Ring-type current transformers in 12 kV switchgear need a body that holds the wound core round a cable bushing and keeps damp and dust off the wire, indoors at -5 to 40 °C; 600 are needed a year. The wound core is 106 mm in bore, 158 mm outside and 54 mm long, holds 2.2 kg of steel (292 cm³) and sends out two leads at its front, 66 mm from the axis; the bushing's neck is at most 88 mm across, and the next phase's axis lies 210 mm away. Measured forward from the bushing's flange, bolt heads reach to 7.3 mm, the cable plug begins at 97 mm, and two fingers 28 mm wide and 12 mm thick end at 46 mm, with M6 threads 100 mm above and below the axis.

The wire needs a closed jacket that also bears the core's weight. I cast epoxy round the wound core, gelled under pressure; 600 a year pay for the mould.

Resin 6 mm thick inside and outside and 8 mm over the ends makes a ring 70 mm long, of 94 mm bore and 170 mm outside at its middle plane. It clears the neck by 3 mm, and the next ring by 40 mm.

Two ears, 28 mm wide and 20 mm thick, have their rear faces in the ring's middle plane and rest on the fingers' ends. The rear half then sits between the fingers, 9 mm from each. The body ends 3.7 mm short of the bolt heads and 16 mm short of the plug.

The ears' 9 mm holes let the ring shift 1.5 mm on its M6 screws, to centre it on the neck. They and the 8 mm hole for the leads run along the axis, the way the mould opens.

The lead hole goes down to the winding, and left open it would let damp and dust in to the wire. Once the body is cast, it is laid front up and the hole is filled with cold-setting epoxy round the two leads, over its full 8 mm depth.

With straight walls along the axis, the resin would grip the mould. They taper by 1° from the middle plane to each end: the bore and the holes widen, the outside and the ears narrow, the ears to 27.3 mm at their front. This takes 0.6 mm off the ring at its ends, inside and outside, and leaves 5.5 mm of resin beside the ends of the wound core.

The part in CadQuery (millimetres):

```python
"""Transformer casting. The ring's middle plane is z = 0, 46 mm forward of the bushing's flange; z runs forward and y up."""

import math
import cadquery as cq

SIDES = (-1, 1)


def polar(radius, angle, centre=(0, 0)):
    return centre[0] + radius * math.cos(math.radians(angle)), centre[1] + radius * math.sin(math.radians(angle))


CT_EAR = 100
DRAFT = math.tan(math.radians(1))  # of the walls along the axis, so that the mould lets go of the resin


def ring_section(inner, outer, half, r, draft=0):
    """With a draft, its walls slope from the middle plane to each end."""
    bore, rim, slant = inner / 2, outer / 2, half * draft
    return (
        cq.Workplane("XZ")
        .polyline([(bore, 0), (bore + slant, -half), (rim - slant, -half), (rim, 0), (rim - slant, half), (bore + slant, half)])
        .close()
        .revolve(360, (0, 0, 0), (0, 1, 0))
        .faces("|Z")
        .edges()
        .fillet(r)
    )


CT_LEADS = polar(66, 125)
CT_WINDING = (106, 158, 27, 4)


def drafted_hole(d, at, z0, z1):
    """It widens forward, the way the mould's pin is drawn."""
    return cq.Solid.makeCone(d / 2, d / 2 + (z1 - z0) * DRAFT, z1 - z0, cq.Vector(*at, z0))


def make_transformer_casting():
    ear_front = 28 - 2 * 20 * DRAFT
    ears = (
        cq.Workplane("XY")
        .slot2D(2 * CT_EAR + 28, 28, 90)
        .workplane(offset=20)
        .slot2D(2 * CT_EAR + ear_front, ear_front, 90)
        .loft(ruled=True)
        .cut(cq.Workplane("XY").circle(120 / 2).extrude(20))
    )
    leads = drafted_hole(8, CT_LEADS, CT_WINDING[2], 35)  # filled with epoxy round the leads once the body is cast
    bolts = cq.Compound.makeCompound([drafted_hole(9, (0, s * CT_EAR), 0, 20) for s in SIDES])
    return (
        ears.union(ring_section(94, 170, 35, 4, DRAFT))
        .cut(ring_section(*CT_WINDING))
        .cut(leads)
        .cut(bolts)
    )


result = make_transformer_casting()
```
